- Sits on the motor's shaft in a toy quadcopter and turns the rotor's wheel.
- Datum: the motor's lower end face, on its axis; z up.
- Motor shaft: 1.0 mm, knurled, ending at z = -4.2.
- Wheel: acetal, 60 teeth, module 0.3, 20°, profile shift -0.25, thinned by 0.07 mm; face from z = -3.8 to -2.0, floating 0.2 mm either way. Axes are 10.35 mm apart.
- The motor may jump up by 0.4 mm in a drop.
- At assembly, the 7 mm motor is pressed down into its seat with the pinion already on its shaft, and the pinion passes through a 4.2 mm hole; the wheel then slides up into mesh from below.
- A cover lies below z = -5.2.
- Load: 1 N·mm at up to 32,000 rpm.
- Quantity: 400,000 a year.

With the wheel and the centres given, nine teeth follow. So few would be badly undercut, and an unshifted root would leave only 0.44 mm of plastic round the motor's shaft. A profile shift of +0.35 strengthens the teeth and makes that wall 0.54 mm. The tip is then 3.5 mm across and still passes the 4.2 mm hole.

I choose nylon because it is tough enough for a thin ring pressed over a knurl, and because unlike plastics wear each other less than acetal on acetal. Its swelling matters little on a part this small.

The pinion is 3 mm long against a wheel face of 1.8, so the teeth stay engaged when the wheel floats or the motor jumps. The lower end is chamfered at 45°, where the wheel slides in; full teeth begin level with the wheel's lower face. It is injection moulded, with the bore on a pin.

CAD program (OpenSCAD, mm):

```openscad
// Pinion. Its origin is on the axis at its lower end, 4.2 mm below the motor's end face; z is up. Its teeth, like the wheel's, are chamfered at the end where the two slide into mesh.

$fn = 96;

MODULE = 0.3;
PINION_TEETH = 9;
SHIFT = 0.35;
PINION_THINNED = 0.03;
MOTOR_SHAFT_D = 1.0;
PINION_H = 3;
KNURL_GRIP = 0.012;  // the bore is drawn this much under the shaft, whose knurl is drawn plain; its crests stand 0.1 over the size and do the holding
BORE_CHAMFER = 0.15;
eps = 0.01;

function polar(r, angle) = r * [cos(angle), sin(angle)];

// Points of the arc from a through b to c, in n steps.
function arc(a, b, c, n) =
    let (
        u = b - a,
        v = c - a,
        turn = cross(u, v),
        centre = a + [v.y * (u * u) - u.y * (v * v), u.x * (v * v) - v.x * (u * u)] / (2 * turn),
        r = norm(a - centre),
        from = atan2(a.y - centre.y, a.x - centre.x),
        to = atan2(c.y - centre.y, c.x - centre.x),
        sweep = turn > 0 ? (to - from + 720) % 360 : -((from - to + 720) % 360)
    )
    [for (i = [0:n]) i == 0 ? a : i == n ? c : centre + polar(r, from + sweep * i / n)];

// Involute spur teeth, 20 degrees; the first one is centred on +x.
module teeth(count, shift, thinned) {
    pitch_r = MODULE * count / 2;
    angle = 20;
    base_r = pitch_r * cos(angle);
    tip_r = pitch_r + MODULE * (0.95 + shift);
    root_r = pitch_r - MODULE * (1.4 - shift);

    function involute(r) = let (a = acos(min(base_r / r, 1))) tan(a) - a * PI / 180;
    function half(r) = 180 / PI * ((MODULE * (PI / 2 + 2 * shift * tan(angle)) - thinned) / (2 * pitch_r)
        + involute(pitch_r) - involute(r));

    start_r = max(base_r, root_r);
    mid_r = (start_r + tip_r) / 2;

    polygon([
        for (k = [0:count - 1])
            let (
                mid = 360 * k / count,
                up = [for (r = [start_r, mid_r, tip_r]) polar(r, mid - half(r))],
                down = [for (r = [tip_r, mid_r, start_r]) polar(r, mid + half(r))],
                following = polar(start_r, mid + 360 / count - half(start_r)),
                root = start_r > root_r ? arc(down[2], polar(root_r, mid + 180 / count), following, 32) : []
            )
            each concat(
                arc(up[0], up[1], up[2], 12),
                arc(down[0], down[1], down[2], 12),
                [for (i = [1:1:len(root) - 2]) root[i]]
            )
    ]);
}

module pinion() {
    bore_d = MOTOR_SHAFT_D - KNURL_GRIP;

    difference() {
        intersection() {
            linear_extrude(PINION_H) teeth(PINION_TEETH, SHIFT, PINION_THINNED);
            cylinder(h = PINION_H, d1 = MODULE * PINION_TEETH, d2 = MODULE * PINION_TEETH + 2 * PINION_H);
        }
        translate([0, 0, -eps]) cylinder(h = PINION_H + 2 * eps, d = bore_d);
        translate([0, 0, PINION_H - BORE_CHAMFER])
            cylinder(h = BORE_CHAMFER + eps, r1 = bore_d / 2, r2 = bore_d / 2 + BORE_CHAMFER + eps);
    }
}

pinion();
```
